A cabinet's head stands on a short neck, a 48 x 2 mm aluminium tube with one of these at each end. Below, the shoulder plate has screw holes for M5 at 12 mm to front and back and 52 mm to each side of the axis, and a 5 mm pin at 30 mm back and 52 mm to the right. Above, the head's floor rests beside a 48.6 mm wide slot and has M5 threads at 52 mm to front and back and 30 mm to each side. All screws are driven from below, the head's first, past the lower end. The neck carries 200 N down, up to 130 mm off its axis, which gives 26 N m of nodding. 600 a year.

The two hole patterns are long in different directions, which lets one plate serve both ends. It measures 152 x 76 mm. The upper one lies from front to back and the lower one crosswise, so the head's screws, 52 mm out, pass the lower plate's edge by 14 mm and a straight driver reaches them.

Each plate has both patterns: 5.5 mm clearance holes for the head's screws and 6.4 mm holes for clinch nuts, which are fitted only below. One of the lower plate's spare clearance holes slips over the pin.

It is 5 mm aluminium, laser cut, with a 48.3 mm hole for the tube. That thickness stays flatter than thin sheet when the tube is TIG welded in. The nodding moment loads each lower screw with less than 26,000 / 24 / 2 = 542 N.

CAD program (CadQuery, mm):

```python
"""Neck flange."""

import cadquery as cq

FLANGE = (152, 76, 8)
FLANGE_T = 5
TUBE_HOLE = 48.3
FLANGE_REACH, HEAD_SCREW_Y, NECK_SCREW_X = 52, 30, 12  # the flanges lie crosswise, so that a driver from below passes the lower one
HEAD_SCREWS = [(sx * FLANGE_REACH, sy * HEAD_SCREW_Y) for sx in (-1, 1) for sy in (-1, 1)]
NECK_SCREWS = [(sx * NECK_SCREW_X, sy * FLANGE_REACH) for sx in (-1, 1) for sy in (-1, 1)]
CLEAR = {4: 4.5, 5: 5.5, 6: 6.6}
CLINCH = {4: (5.4, 7.9), 5: (6.4, 8.7)}  # hole, body

length, width, corner_radius = FLANGE
thickness = FLANGE_T

result = (
    cq.Workplane("XY")
    .box(length, width, thickness, centered=(True, True, False))
    .edges("|Z")
    .fillet(corner_radius)
    .faces(">Z")
    .workplane(origin=(0, 0, thickness))
    .hole(TUBE_HOLE)
    .pushPoints(HEAD_SCREWS)
    .hole(CLEAR[5])
    .pushPoints([(y, x) for x, y in NECK_SCREWS])
    .hole(CLINCH[5][0])
)
```
